A servo motor has to be joined to the back of a planetary gearbox on a robot's lift. Both lie horizontally. Zero is the gearbox's rear face.

Gearbox: a 50 mm spigot, 6 mm high, and four M6 threads on a 68 mm circle. Its clamping hub, 48 mm across, stands out to 58 mm, and its bore goes down to 20 mm. The hub's clamp screw lies 50 mm out and 16 mm off centre, and is turned with a key from the side once the motor is on.

Motor: 110 mm square, pilot 95 × 4 mm, M8 screws on a 92 mm square, shaft 55 mm long beyond its face.

The motor weighs 10 kg, sees 2.6 g, and gives 15 N·m. Keep dust out. 150 a year.

The motor's shaft sets the length. At 78 mm the shaft ends 23 mm from the gearbox, 3 mm short of the bore's bottom, and 35 mm of it sits in the hub.

The two pilots must be in line, so the bell is turned, with the 50 mm and 95 mm bores on one axis. The outside is then milled to the motor's 110 mm square. 6061 is light on a moving carriage and quick to cut.

The inside is 84 mm wide, because the M6 heads on the 12 mm floor reach out to 78 mm. That leaves 13 mm of wall at the flats. The M8 threads in the corners are 18 mm deep, more than two diameters, as aluminium wants. A 16 mm hole in one side lines up with the clamp screw and takes a plug against dust.

The part in FreeCAD (millimetres):

```python
"""Lift adapter. The bell between gearbox and motor: turned, then milled square. The clamping hub is tightened through its side."""

import math
import FreeCAD as App
import Part
from FreeCAD import Vector


def circle_of(d, count, start=0):
    """Points of a bolt circle."""
    turns = [math.radians(start + 360 * k / count) for k in range(count)]
    return [(d / 2 * math.cos(a), d / 2 * math.sin(a)) for a in turns]


def corners(dx, dy, x=0, y=0):
    """Four points, dx by dy apart, about x, y."""
    return [(x + i * dx / 2, y + j * dy / 2) for i, j in ((1, 1), (-1, 1), (-1, -1), (1, -1))]


LEAD_IN = 0.8
PITCH = {4: 0.7, 5: 0.8, 6: 1.0, 8: 1.25, 10: 1.5, 12: 1.75, 16: 2.0, 20: 2.5}
CLEAR = {4: 4.5, 5: 5.5, 6: 6.6, 8: 9, 10: 11, 12: 13.5}
ACCESS_D = 16  # plugged holes that take a hex key or a grease gun's coupler


class LIFT_SERVO:
    frame = 110
    pilot = 95
    pitch = 92
    m = 8


PILOT_H = 4


class CLAMP_HUB:  # slit collars that grip the motor shafts
    offset = 16


class LIFT_GEAR:
    spigot = 50
    rear = circle_of(68, 4)


class LIFT_ADAPTER:
    length = 78
    nose = 104
    cone = 22
    corner = 148
    room = 84
    floor = 12
    clamp_z = 50


def section(points):
    """Half a section, (radius, z), to revolve about Z."""
    outline = [Vector(r, 0, z) for r, z in points]
    return Part.Face(Part.makePolygon(outline + outline[:1]))


def chamfered(points, size=LEAD_IN):
    """An outline in which each corner marked with a third value is broken."""
    out = []
    for before, here, after in zip([points[-1], *points], points, [*points[1:], points[0]]):
        p = Vector(here[0], here[1], 0)
        ends = [p]
        if len(here) > 2:
            ends = [p + (Vector(q[0], q[1], 0) - p).normalize() * (size * here[2]) for q in (before, after)]
        out += [(round(e.x, 4), round(e.y, 4)) for e in ends]
    return out


def holes(shape, z, points, d, depth):
    """Holes down into the face at height z; at a screw's own diameter they are tapped through."""
    return shape.cut([Part.makeCylinder(d / 2, depth, Vector(x, y, z - depth)) for x, y in points])


def tapped(shape, z, points, m, depth):
    """Blind threads, drilled three pitches deeper."""
    shape = holes(shape, z, points, m, depth)
    return holes(shape, z, points, tap_drill(m), depth + 3 * PITCH[m])


def tap_drill(m):
    return round(m - PITCH[m] + 0.01, 1)


LIFT_ADAPTER_SECTION = chamfered([
    (LIFT_GEAR.spigot / 2, 0, 1),
    (LIFT_ADAPTER.nose / 2, 0),
    (LIFT_ADAPTER.corner / 2, LIFT_ADAPTER.cone),
    (LIFT_ADAPTER.corner / 2, LIFT_ADAPTER.length),
    (LIFT_SERVO.pilot / 2, LIFT_ADAPTER.length, 1),
    (LIFT_SERVO.pilot / 2, LIFT_ADAPTER.length - PILOT_H - 1),
    (LIFT_ADAPTER.room / 2, LIFT_ADAPTER.length - PILOT_H - 1),
    (LIFT_ADAPTER.room / 2, LIFT_ADAPTER.floor),
    (LIFT_GEAR.spigot / 2, LIFT_ADAPTER.floor),
])
LIFT_ACCESS = Vector(-LIFT_SERVO.frame / 2, -CLAMP_HUB.offset, LIFT_ADAPTER.clamp_z)

s = LIFT_SERVO
bell = section(LIFT_ADAPTER_SECTION).revolve(Vector(0, 0, 0), Vector(0, 0, 1), 360)
bell = bell.common(Part.makeBox(s.frame, s.frame, LIFT_ADAPTER.length, Vector(-s.frame / 2, -s.frame / 2, 0)))
bell = holes(bell, LIFT_ADAPTER.floor, LIFT_GEAR.rear, CLEAR[6], LIFT_ADAPTER.floor)
bell = tapped(bell, LIFT_ADAPTER.length, corners(s.pitch, s.pitch), s.m, 18)
bell = bell.cut(Part.makeCylinder(ACCESS_D / 2, s.frame / 4, LIFT_ACCESS, Vector(1, 0, 0)))

result = bell.removeSplitter()
Part.show(result)
```
